Five cables run down a plastic duct inside the hollow leg of an instrument. This part holds the duct's lower end and keeps the cables off its sawn edge. Origin: the left boss's lower face; x right, y back, z up.

- Two cast bosses, 14 mm across, face down at x 0 and x 23 mm, with M3 threads.
- Cable tie mounts, 15 x 10 mm, sit under the part on the same two screws and take the cables' pull.
- The duct measures 10 mm (x) by 40 mm (y) outside, with corners of 2 mm and a 1.5 mm wall. Its lower end is centred at x 20.9, y 103, z 9.1 mm. Going up, it leans 5.5° to the left.
- The duct's weight, 0.7 N, rests here.
- The place is dry, in an instrument that works at 10–35 °C.
- 120 a year are needed, without tooling.

The duct ends 103 mm behind the two bosses and leans 5.5°, so the part is a bracket with a tilted socket at its end. Printed from PA12 powder, the slanted socket and its funnel need neither a mould nor supports.

The socket takes 10 mm of the duct's length with 0.3 mm of play all round, in a 2 mm wall. Powder printing holds about ±0.3 mm, so with only 0.15 mm of play a 10.3 x 40.3 mm socket could come out at 10 x 40 mm and pinch the duct. The 10.6 x 40.6 mm socket still leaves 0.15 mm all round when it comes out 0.3 mm too small. The duct stands on a step inside. Below the step a 12 mm long funnel opens to 15 x 45 mm. If it began flush with the duct's 7 x 37 mm bore, the cables would bend right at the sawn edge, and the play would let that edge stand proud. So the funnel begins with a lip that is 6 x 36 mm at its narrowest and rounded to 0.5 mm, as the cables bend over it. The lip covers the edge by 0.5 mm, or by 0.2 mm with the duct pushed aside by its 0.3 mm of play. The printing tolerance can use up those 0.2 mm and let the edge stand 0.1 mm proud, so the duct's designer is asked to have its inner edge deburred by 0.3 mm as well. The mouth's inner edge, where the cables turn toward their ties, is rounded to 1 mm.

The foot is a 4 mm plate with two 3.4 mm holes, clamped between the bosses and the tie mounts. An upright web, 4 mm thick, joins it to the socket. The foot is weakest across its holes, where 34 mm of width are left and the duct's weight gives only 0.7 x 103 / (34 x 4² / 6) = 0.8 MPa.

The model is in CadQuery.

```python
"""Lower duct holder. Its foot is clamped between two cast bosses and their tie mounts. The left boss's lower face is centred at x 128, y 82, z 63."""

import math

import cadquery as cq

CLEARANCE = {2: 2.4, 2.5: 2.9, 3: 3.4, 4: 4.5, 5: 5.5, 6: 6.6, 8: 9}
DECK_Z = 102
RIB_AT = 82
SEAT_BOSS_D = 18
BOSS_TIP_Z = 63
RIB_TIES = {"inner rib": 128, "outer rib": 151}
DUCT_SECTION, DUCT_WALL, DUCT_R, DUCT_SPOT, DUCT_LEAN, DUCT_ENDS = (10, 40), 1.5, 2, (146, 185, DECK_Z), 5.5, (-30, 330)  # the cables' duct in the right leg
HOLDER_GRIP, HOLDER_PLAY, HOLDER_WALL, HOLDER_MOUTH, HOLDER_FLARE, HOLDER_WEB = 10, 0.3, 2, 12, 4, 4
HOLDER_LIP, HOLDER_LIP_R, HOLDER_MOUTH_R = 0.73, 0.5, 1  # the lip stands so far into the duct's bore before it is rounded, and 0.5 after

RIB_TIE_SPOTS = [(x, RIB_AT) for x in RIB_TIES.values()]
lean = math.radians(DUCT_LEAN)
DUCT = cq.Plane(
    origin=DUCT_SPOT,
    xDir=(math.cos(lean), 0, math.sin(lean)),
    normal=(-math.sin(lean), 0, math.cos(lean)),
)


def duct_section(z, grown):
    """The duct's outline, larger all round, with corners no sharper than its bore's."""
    return (
        cq.Sketch()
        .rect(DUCT_SECTION[0] + 2 * grown, DUCT_SECTION[1] + 2 * grown)
        .vertices()
        .fillet(max(DUCT_R + grown, DUCT_R - DUCT_WALL))
        .moved(cq.Location(cq.Vector(0, 0, z)))
    )


def duct_socket(body, end, side):
    """A socket for the duct's lower (-1) or upper (1) end, with a funnel whose rounded lip keeps the cables off the duct's edge"""
    rim, mouth = HOLDER_PLAY + HOLDER_WALL, end + side * HOLDER_MOUTH
    shell = (
        cq.Workplane(DUCT)
        .placeSketch(
            duct_section(end - side * HOLDER_GRIP, rim),
            duct_section(end, rim),
            duct_section(mouth, HOLDER_FLARE - DUCT_WALL + HOLDER_WALL),
        )
        .loft(ruled=True)
    )
    funnel = (
        cq.Workplane(DUCT)
        .placeSketch(
            duct_section(end, -DUCT_WALL - HOLDER_LIP),
            duct_section(mouth + side * HOLDER_MOUTH, 2 * HOLDER_FLARE - DUCT_WALL + HOLDER_LIP),
        )
        .loft(ruled=True)
    )
    pocket = cq.Workplane(DUCT).placeSketch(duct_section(end, HOLDER_PLAY)).extrude(-side * 2 * HOLDER_GRIP)
    socket = body.union(shell).cut(funnel).cut(pocket)
    for z, r in ((end, HOLDER_LIP_R), (mouth, HOLDER_MOUTH_R)):  # the inner edges of the step and of the mouth
        centre = DUCT.toWorldCoords((0, 0, z))
        ring = socket.faces().filter(lambda f: (f.Center() - centre).Length < 0.1).val()
        socket = socket.newObject(ring.innerWires()[0].Edges()).fillet(r)
    return socket


end, under = DUCT.toWorldCoords((0, 0, DUCT_ENDS[0])), BOSS_TIP_Z - HOLDER_WEB
inner, outer = RIB_TIES["inner rib"] - SEAT_BOSS_D / 2, RIB_TIES["outer rib"] + SEAT_BOSS_D / 2
front, back = RIB_AT - SEAT_BOSS_D / 2, RIB_AT + SEAT_BOSS_D / 2
reach = end.y - DUCT_SECTION[1] / 2
middle = (back + reach) / 2

foot = (
    cq.Workplane("XY", origin=(0, 0, under))
    .polyline([
        (inner, front),
        (outer, front),
        (outer, back),
        (end.x + HOLDER_WEB / 2, middle),
        (end.x - HOLDER_WEB / 2, middle),
        (inner, back),
    ])
    .close()
    .extrude(HOLDER_WEB)
    .edges("|Z")
    .filter(lambda e: e.Center().y < back + 1)
    .fillet(4)
)

web = (
    cq.Workplane("YZ", origin=(end.x - HOLDER_WEB / 2, 0, 0))
    .polyline([
        (back, under),
        (middle, under),
        (reach, end.z - HOLDER_GRIP),
        (reach, end.z + HOLDER_GRIP - 1),
        (back, BOSS_TIP_Z + HOLDER_GRIP),
    ])
    .close()
    .extrude(HOLDER_WEB)
    .edges("|X")
    .edges("<Y")
    .edges(">Z")
    .fillet(4)
)

holder = duct_socket(foot.union(web), DUCT_ENDS[0], -1)
holder = (
    holder.copyWorkplane(cq.Workplane("XY", origin=(0, 0, BOSS_TIP_Z)))
    .pushPoints(RIB_TIE_SPOTS)
    .hole(CLEARANCE[3], HOLDER_WEB)
)

result = holder
```
